A stove carries a small plain badge in the middle of its ash lip, where it is seen from above and in front.

- The lip has a flat for it, leaning back 20 degrees, 50 mm wide, arched on top and running straight down to the lip's lower edge: 20.6 high at the middle and 17.1 at the ends.
- Two blind holes in that flat, 5 mm across and 5 deep, lie level, 10 mm below the crown of the arch and 15 mm either side of the middle.
- It must sit straight without adjustment and show no fixing.
- The lip gets warm, and is brushed and wiped free of ash.
- It carries no lettering, but should stand out from the dark iron.
- 2,500 a year.

Polished brass stands out against dark paint and bears the warmth. With a curved outline, a raised rim and pegs behind, the badge suits investment casting in one piece, gated through a peg so that the mark is hidden.

The plate is 2 thick. Its upper edge follows the flat's arch and its lower edge mirrors it, which leaves a strip of the flat bare below, 0.6 high at the middle and 4.1 at the ends. A rim 1.5 wide and 0.5 high frames it, with a rounded outer edge that a cloth slides over.

Two pegs, 4.7 across and 4 long, enter the 5 mm holes. They set the badge straight and leave 0.15 all round and 1 at the bottom for heat-resisting adhesive, so nothing shows in front.

The part in CadQuery (millimetres):

```python
"""Badge."""

import cadquery as cq

BADGE_W = 50
BADGE_H = 20
BADGE_END = 13
BADGE_T = 2
BADGE_R = 2
BADGE_RIM_W, BADGE_RIM_H = 1.5, 0.5
PEG_X, PEG_D, PEG_L = 15, 5, 4


def badge_outline(z):
    return (
        cq.Workplane("XY", origin=(0, 0, z))
        .moveTo(-BADGE_W / 2, -BADGE_END / 2)
        .threePointArc((0, -BADGE_H / 2), (BADGE_W / 2, -BADGE_END / 2))
        .lineTo(BADGE_W / 2, BADGE_END / 2)
        .threePointArc((0, BADGE_H / 2), (-BADGE_W / 2, BADGE_END / 2))
        .close()
    )


badge = (
    badge_outline(0)
    .extrude(BADGE_T + BADGE_RIM_H)
    .edges("|Z")
    .fillet(BADGE_R)
    .faces(">Z")
    .edges()
    .fillet(BADGE_RIM_H)
)

recess = (
    badge_outline(BADGE_T)
    .offset2D(-BADGE_RIM_W)
    .extrude(BADGE_RIM_H)
    .edges("|Z")
    .fillet(BADGE_R - BADGE_RIM_W)
)

pegs = (
    cq.Workplane("XY")
    .pushPoints([(-PEG_X, 0), (PEG_X, 0)])
    .circle(PEG_D / 2 - 0.15)
    .extrude(-PEG_L)
)

result = badge.cut(recess).union(pegs)
```
